A toy kitten licks with a soft tongue, driven by a nylon lever. Your part is the tongue, fixed to the lever's end for good.

Measure from the shoulder of the lever where the tongue starts. From there a flat tang runs forward: 8.4 mm wide, 8 mm long and 1.2 mm thick, with two windows of 5.2 × 2.4 mm centred at 1.8 and 5.4 mm. The tongue moves 8 mm in and out and rocks 9 degrees each way. Its rear part passes through a slot 14.2 mm wide and 6.2 mm high; the mouth beyond is 18 mm wide.

Children will grip it: it must hold 70 N for 10 s, feel soft and have no hard edge near the tip. 50,000 a year.

What decides this part is the grip on the tang. Glue on nylon is uncertain, so the tongue is injection moulded in soft TPE over the tang and through both windows. A pull must then shear the two plugs on both faces of the tang, about 49 mm² in all: 70 / 49 = 1.4 MPa.

It is 13 mm wide, which leaves 0.6 mm on each side in the slot. At the root it is 3.4 mm thick, so 1.1 mm of TPE covers the tang above and below, with 2.3 mm at each side. Toward the tang's front end the tongue already thins and droops, which leaves about 0.6 mm above the nylon there.

The tongue is 18.5 mm long, so its last 10.5 mm have no nylon inside and bend freely. There it thins further, rounds off and droops by another 2.4 mm, as a tongue does. The mould parts along the widest line, which follows the droop, and the gate is at the root.

The part in CadQuery (millimetres):

```python
"""Tongue. It runs forward along -y. The origin is the pin that drives the lever: the lever's shoulder lies at y = -26.5 and the middle of the tang's thickness at z = 3.1."""

import math
import cadquery as cq

TONGUE = [(26.5, 6.5, 1.7, 0, 6), (30, 6.5, 1.7, 0, 5), (33, 6.4, 1.6, 0.1, 3.6), (37, 6.4, 1.3, 0.7, 2.6), (41, 6, 1.2, 1.6, 2.4), (44, 3.8, 1, 2.4, 2.2), (45, 1.4, 0.6, 2.7, 2)]
TONGUE_RISE = 3.1
TANG = (8.4, 8, 1.2)
TANG_WINDOW = (5.2, 2.4)
TANG_WINDOWS_AT = (28.3, 31.9)
PADDLE = (20.5, TONGUE[0][0])


def running(steps):
    """The distance run at the start and after each step."""
    run = [0]
    for step in steps:
        run.append(run[-1] + step)
    return run


def step_at(run, s):
    """The index of the step in which the distance s falls."""
    return min(sum(r <= s for r in run), len(run) - 1) - 1


def eased(rows, step):
    """Rows at even steps, on curves that pass through the given ones and never overshoot them."""
    steps = [math.hypot(b[0] - a[0], max(abs(v - u) for u, v in zip(a[1:4], b[1:4]))) for a, b in zip(rows, rows[1:])]
    rates = [[(v - u) / h for u, v in zip(a, b)] for a, b, h in zip(rows, rows[1:], steps)]
    slopes = [rates[0], *([2 * p * q / (p + q) if p * q > 0 else 0 for p, q in zip(a, b)] for a, b in zip(rates, rates[1:])), rates[-1]]
    run, count, out = running(steps), round(sum(steps) / step), []
    for i in range(count + 1):
        k = step_at(run, run[-1] * i / count)
        t, h = (run[-1] * i / count - run[k]) / steps[k], steps[k]
        out.append([(1 + 2 * t) * (1 - t) ** 2 * a + t * (1 - t) ** 2 * h * p + t * t * (3 - 2 * t) * b + t * t * (t - 1) * h * q
                    for a, b, p, q in zip(rows[k], rows[k + 1], slopes[k], slopes[k + 1])])
    return out


def oval(a0, a1, b0, b1, mid, full0=2, full1=2):
    """A fine closed outline (a, b), widest from a0 to a1 at b = mid; fullness 2 is an ellipse, 3 a rounded square."""
    points = []
    for k in range(241):
        c, s = -math.cos(math.tau * k / 240), -math.sin(math.tau * k / 240)
        reach, full = (b0, full0) if s < 0 else (b1, full1)
        r = (abs(c) ** full + abs(s) ** full) ** (-1 / full)
        points.append(((a0 + a1) / 2 + (a1 - a0) / 2 * r * c, mid + (reach - mid) * r * abs(s)))
    return points


def spaced(points, count, start=0):
    """A ring of so many points along such an outline."""
    run = running(math.dist(a, b) for a, b in zip(points, points[1:]))
    ring = []
    for k in range(count):
        s = (run[60] + run[-1] * (k + start - count // 4) / count) % run[-1]
        i = step_at(run, s)
        a, b = cq.Vector(points[i]), cq.Vector(points[i + 1])
        ring.append(a + (b - a) * ((s - run[i]) / (run[i + 1] - run[i])))
    return ring


def pad(rings):
    """The smooth solid lofted through these rings."""
    return cq.Solid.makeLoft([
        cq.Wire.assembleEdges([cq.Edge.makeSpline(ring, periodic=True, parameters=list(range(len(ring) + 1)))])
        for ring in rings
    ])


def tongue_line():
    """Distance and height of the tongue's widest line."""
    return [(s, TONGUE_RISE - droop) for s, _, _, droop, _ in eased(TONGUE, 1.2)]


def tang(back=0.0):
    """The ladder-shaped end of the lever, inside the tongue."""
    windows = (
        cq.Workplane("XY", origin=(0, 0, TONGUE_RISE))
        .pushPoints([(0, -s) for s in TANG_WINDOWS_AT])
        .box(*TANG_WINDOW, TANG[2])
        .edges("|Z")
        .fillet(0.6)
    )
    return (
        cq.Workplane("XY", origin=(0, -PADDLE[1] - TANG[1], TONGUE_RISE))
        .box(TANG[0], TANG[1] + back, TANG[2], centered=(True, False, True))
        .edges("|Z and <Y")
        .fillet(1.5)
        .cut(windows)
    )


rings = [spaced([(x, -s, z + t) for x, t in oval(-wide, wide, -thick, thick, 0, full, full)], 32, start=4)
         for (s, z), (_, wide, thick, _, full) in zip(tongue_line(), eased(TONGUE, 1.2))]

result = cq.Workplane(obj=pad(rings)).cut(tang(1))
```
